Beside the door opening of a machine tool's enclosure, the front wall stands on the floor in three tiers. This is the lowest: 1,746.5 long, 1,000 high. Two per machine make 16 a year, and one design must serve both sides of the opening.

Measured from a lower corner and the outer face:
- It is anchored to a concrete floor.
- The panel above stands on it and is held by two M6 screws from above, at 150 and 1,596.5 along, 31 in from the outer face.
- Wall and roof above weigh about 340 kg.
- A sliding door runs behind the wall. From 822 up, the tip of its rubber lip passes 54 in from the outer face. With the door shut, the lip stands opposite the panel's end, and the gap left there should be under 1.
- Coolant and oil mist reach the inside.

This panel is a foot for the wall and also one side of the door's seal. Laser-cut and folded 2.66 mild steel, painted, suits 16 a year without tooling.

Strength is no issue: 3,300 N / (1,747 × 2.66) = 0.7 MPa in the sheet. The four folded flanges do the work. The lower one lies on the floor and has three 13.5 holes for anchors, at 220, 473 and 1,527 along. The upper one carries the next panel and is tapped M6 at two places, so no nuts are needed.

The door's lip sets the depth. Flanges 53.5 deep end 0.5 short of the lip's path, so the door slides past freely and the end flange closes the gap to 0.5 once it is shut. Since both ends have the same flange, the panel fits on either side of the opening.

The flanges stop 11 short of the corners, clear of the crossing bends. Left at that, every corner is open: 11 high, 11 wide in the face and as deep as the end flange. Over the top 11 the door's lip then has nothing to close against, so the gap under 1 is missed there, and coolant and mist can get out. So a piece of steel bar, 11 square and 53.5 long, fills each corner. It is welded in tight and ground flush, with its outer edge rounded like the end flange's bend. The bar is solid because bent sheet would leave a pinhole beside the crossing bend. Each end flange also has a 10 hole at mid-height.

The part in build123d (millimetres):

```python
"""Front lower panel. From a lower corner, x runs along it, y up and z inward from the outer face."""

import math
from build123d import *

WIDTH, LENGTH, HEIGHT = 4600, 7200, 4850  # enclosure
SHEET = 2.66
TUBE = 50.8
PITCH = {4: 0.7, 5: 0.8, 6: 1, 8: 1.25, 10: 1.5, 12: 1.75, 14: 2, 16: 2, 20: 2.5, 24: 3, 30: 3.5, 42: 4.5}
CLEAR = {4: 4.5, 5: 5.5, 6: 6.6, 8: 9, 10: 11, 12: 13.5, 14: 15.5, 16: 17.5, 20: 22, 24: 26, 30: 33}
COARSE, TIER_SLOT = {5: 5.8, 6: 7, 8: 10}, 11  # ISO 273 coarse; the length of the slots between a wall's tiers
G18 = (9.73, 0.907)
G14 = (13.16, 1.337)
G12 = (20.96, 1.814)
G34 = (26.44, 1.814)
PORT = {G18: (8.8, 10, 5), G14: (11.8, 13, 7), G12: (19, 15, 10), G34: (24.5, 17, 12)}  # ISO 1179 ports: core, depth of the thread; a DIN 906 plug's key
SEAMS, WALL_D, BOLT_IN = (0, 1000, 3930, HEIGHT), SHEET + TUBE, 31  # tiers; depth of a panel; its bolt line
PANEL_BEND = 8
FIXED_END, BACK_W = 1800, LENGTH / 2 - SHEET - TUBE  # where the door opening begins; width of a back panel
FRONT_W, END_BAYS, BACK_BAYS = FIXED_END - WALL_D, 5, 3
SEAM_BOLT_Z = (500, 1200, 2465, 3730, 4700)
CUT, ADD = Mode.SUBTRACT, Mode.ADD
PX = (1, 0, 0)
NX = (-1, 0, 0)
PY = (0, 1, 0)
NY = (0, -1, 0)
UP = (0, 0, 1)
HERE = Location()


def at(x, y, z, way=UP, across=None):
    """A place whose z axis points along way, and whose x axis points across."""
    return Plane((x, y, z), x_dir=across or (PY if abs(way[0]) > 0.5 else PX), z_dir=way).location


def spread(first, last, count):
    return [first + (last - first) * k / (count - 1) for k in range(count)]


def on(frames, places):
    """Each of the places in each of the frames."""
    listed = lambda v: v if isinstance(v, list) else [v]
    return [frame * place for frame in listed(frames) for place in listed(places)]


class Screws:
    """A screwed joint. Each place lies under a head; the thread begins at grip below it."""

    def __init__(self, d, length, grip, places):
        self.d, self.length, self.grip, self.places = d, length, grip, places


class Holes:
    """Like holes. Each place lies at a mouth and points out of it."""

    def __init__(self, d, depth, places, thread=(), seat=()):
        self.d, self.depth, self.places = d, depth, places
        self.thread = thread  # diameter, pitch, depth
        self.seat = seat  # a counterbore above the mouth: diameter, height


def rod(places, d, z0, z1, mode=ADD):
    """A cylinder from z0 to z1 along the z axis of each place."""
    with Locations(*on(places, Pos(0, 0, (z0 + z1) / 2))):
        Cylinder(d / 2, abs(z1 - z0), mode=mode)


def bore(places, d, z0, z1):
    rod(places, d, z0, z1, CUT)


def tapping(joint, through=0):
    """Tapped holes for a screwed joint: blind, or through a wall of that thickness."""
    pitch = PITCH[joint.d]
    deep = through or joint.length - joint.grip + math.ceil(2 * pitch)
    return Holes(round(joint.d - pitch, 1), through or deep + math.ceil(3 * pitch), on(joint.places, Pos(0, 0, -joint.grip)), (joint.d, pitch, deep))


def core_of(thread):
    """Diameter and depth of the hole that a blind thread is tapped in."""
    d, pitch, deep = thread
    return PORT[d, pitch][0] if (d, pitch) in PORT else round(d - pitch, 1), deep + math.ceil(3 * pitch)


def hole_section(holes):
    """Half the section of a hole: counterbore, thread, its core, and the drilling that goes on."""
    steps, top = [(holes.d, holes.depth)], holes.seat[1] if holes.seat else 0
    if holes.thread:
        core = core_of(holes.thread)
        steps = [holes.thread[::2], *[core] * (core[0] > holes.d), *steps]
    points = [(0, top)]
    for d, depth in [(holes.seat[0], 0), *steps] if holes.seat else steps:
        if -depth < points[-1][1]:
            points += [(d / 2, points[-1][1]), (d / 2, -depth)]
    return points + [(0, points[-1][1])]


def drill(*sets):
    forms = [Solid.revolve(outline(Plane.XZ, hole_section(holes)).face(), 360, Axis.Z) for holes in sets]
    add([place * form for holes, form in zip(sets, forms) for place in holes.places], mode=CUT)


def tap(joint, through=0):
    drill(tapping(joint, through))


def outline(plane, points):
    """A polygon on a plane; a third number on a point rounds that corner."""
    with BuildSketch(plane) as sketch:
        Polygon(*[p[:2] for p in points], align=None)
        for radius in sorted({p[2] for p in points if len(p) > 2 and p[2]}):
            corners = [p[:2] for p in points if p[2:] == (radius,)]
            fillet([v for v in sketch.vertices() if any(math.dist((v.X, v.Y), c) < 1e-4 for c in corners)], radius)
    return sketch.sketch


def square_to(axis, a):
    """The sketch plane across an axis, and that axis. Sketch points are X: (y, z), Y: (x, z), Z: (x, y)."""
    return {"X": (Plane.YZ.offset(a), PX), "Y": (Plane.XZ.offset(-a), PY), "Z": (Plane.XY.offset(a), UP)}[axis]


def prism(axis, points, a0, a1, mode=ADD):
    plane, way = square_to(axis, min(a0, a1))
    extrude(outline(plane, points), amount=abs(a1 - a0), dir=way, mode=mode)


def beside(points, gap):
    """The polyline that runs at gap to the left of the given one."""
    ways = [(Vector(b) - Vector(a)).normalized() for a, b in zip(points, points[1:])]
    shifts = [(a + b) * (gap / (1 + a.dot(b))) for a, b in zip([ways[0], *ways], [*ways, ways[-1]])]
    return [(p[0] - s.Y, p[1] + s.X) for p, s in zip(points, shifts)]


def bend_radius(t):
    return 3 if t < 4 else math.ceil(1.25 * t)


def folded(axis, line, t, a0, a1):
    """Sheet bent along a polyline, which is one of its faces; the metal lies to the left. A third number on a point is its inside radius."""
    points, radii = [p[:2] for p in line], [p[2] if len(p) > 2 else bend_radius(t) for p in line[1:]]
    other = beside(points, t)
    left = [(b[0] - a[0]) * (c[1] - b[1]) > (b[1] - a[1]) * (c[0] - b[0]) for a, b, c in zip(points, points[1:], points[2:])]
    near = [points[0], *[(*p, r + t if turn else r) for p, r, turn in zip(points[1:], radii, left)], points[-1]]
    far = [other[0], *[(*p, r if turn else r + t) for p, r, turn in zip(other[1:], radii, left)], other[-1]]
    prism(axis, near + far[::-1], a0, a1)


def tray(width, height, depth, t, radius=None):
    """A panel on z = 0 from the origin, with four flanges folded up and relieved corners."""
    radius = radius or bend_radius(t)
    relief = radius + t + 0.5
    folded("Y", [(0, depth), (0, 0, radius), (width, 0, radius), (width, depth)], t, relief, height - relief)
    folded("X", [(0, depth), (0, 0, radius), (height, 0, radius), (height, depth)], t, relief, width - relief)


END_WALLS = [at(WIDTH, 0, 0, PY, NX), at(0, LENGTH, 0, NY, PX)]
BACK_WALLS = [at(0, y, 0, PX, PY) for y in (WALL_D, LENGTH / 2)]
FRONT_WALLS = [at(WIDTH, y, 0, NX, NY) for y in (FIXED_END, LENGTH - WALL_D)]
WALLS = [(END_WALLS, WIDTH, END_BAYS), (BACK_WALLS, BACK_W, BACK_BAYS), (FRONT_WALLS, FRONT_W, 2)]


def seam_bolts(width, seams=SEAMS[1:3]):
    return Screws(6, 10, SHEET, [at(x, z + SHEET, BOLT_IN, PY) for z in seams for x in spread(150, width - 150, round(width / 1400) + 1)])


TIER_SCREWS = Screws(6, 10, SHEET, [p for frames, width, _ in WALLS for p in on(frames, seam_bolts(width).places)])


def tier_at(wall, tier):
    return wall * Pos(0, SEAMS[tier], 0)


def wall_panel(wall, width, tier):
    """One tier of a wall, with its bolt holes. Gives the enclosure's origin as seen from the panel."""
    tray(width, SEAMS[tier + 1] - SEAMS[tier], WALL_D, SHEET, PANEL_BEND)
    origin = tier_at(wall, tier).inverse()
    if tier > 0:
        with BuildSketch(Plane.XZ, mode=Mode.PRIVATE) as slots:
            with Locations(*[(place.position.X, BOLT_IN) for place in seam_bolts(width, [0]).places]):
                SlotOverall(TIER_SLOT, CLEAR[TIER_SCREWS.d])
        extrude(slots.sketch, amount=-SHEET, mode=CUT)
    if tier < 2:
        tap(seam_bolts(width, [SEAMS[tier + 1] - SEAMS[tier]]), SHEET)
    if tier == 0:  # floor anchors
        bore([at(x, 0, BOLT_IN, PY) for x in (220, width / 2 - 400, width - 220)], 13.5, 0, SHEET)
    if width != WIDTH:
        bore([at(0, z - SEAMS[tier], BOLT_IN, PX) for z in SEAM_BOLT_Z if SEAMS[tier] < z < SEAMS[tier + 1]], COARSE[8], 0, width)
    return origin


def corner_bars(width, height, depth, t, radius):
    """Square steel bar, welded into a tray's four relieved corners. Its outer edge is rounded like the end flange's bend."""
    bend, side = radius + t, radius + t + 0.5
    for x0, x1, left, right in ((0, side, bend, 0), (width - side, width, 0, bend)):
        for y in (0, height - side):
            prism("Y", [(x0, 0, left), (x1, 0, right), (x1, depth), (x0, depth)], y, y + side)


width = FRONT_W
tier = 0

with BuildPart() as panel:
    wall_panel(HERE, width, tier)
    corner_bars(width, SEAMS[tier + 1] - SEAMS[tier], WALL_D, SHEET, PANEL_BEND)  # the door's lip closes against the upper ones too

result = panel.part
```
